Seven small swivels in a laser's beam guide each turn on a matched pair of bearings. Each pair gets its preload only when its inner rings are drawn together, which is this part's job.

1. The hollow aluminium tube that carries the bearings ends in an M19 × 0.5 external thread. It projects 3.5 mm past the last inner ring, whose face is the datum.
2. That ring is 20 mm in the bore and about 24 mm across its face.
3. The chamber round the thread is 25 mm across and 4.5 mm deep, and turns against the tube.
4. The tube's 16 mm beam way stays open.
5. The pair's preload is 100 N. The part is tightened from the open end and may have to come off again for service.
6. 420 a year.

There is only a shallow chamber to work in, so the part is a thin ring nut driven from its face. I turn it from C360 brass. It cuts cleanly in small bar work, which counts at 420 a year, and does not seize on a fine aluminium thread.

The outside is 24 mm. It covers the inner ring's face and leaves 0.5 mm all round to the turning chamber. The nut is 3 mm thick, six turns of M19 × 0.5, so the tube stands 0.5 mm proud and the full thread is used.

A slot 3 mm wide and 1 mm deep is milled across the outer face for a slotted key. Below it 2 mm of thread stays whole, four turns, ample for a 100 N preload. The middle is open beyond the tube's beam way.

The nut has no lock of its own, and a swivel that turns to and fro could undo it and lose the preload. It therefore goes on with a little medium-strength thread locker, kept off the bearings, which lets go when warmed for service.

CAD program (CadQuery, mm):

```python
"""Swivel nut."""

import cadquery as cq

SWIVEL_NUT = (24, 3)
SWIVEL_THREAD = 19
SPIGOT_SLOT = (3, 1)


def make_swivel_nut():
    """Clamps both inner rings and their spacer against the spigot's shoulder, which closes the pair's preload."""
    across, thick = SWIVEL_NUT
    width, depth = SPIGOT_SLOT
    return (
        cq.Workplane("XY")
        .circle(across / 2)
        .circle(SWIVEL_THREAD / 2)
        .extrude(thick)
        .edges("%CIRCLE")
        .chamfer(0.25)
        .faces(">Z")
        .workplane(origin=(0, 0, thick))
        .rect(width, 30)
        .cutBlind(-depth)  # for the slotted key
    )


result = make_swivel_nut()
```
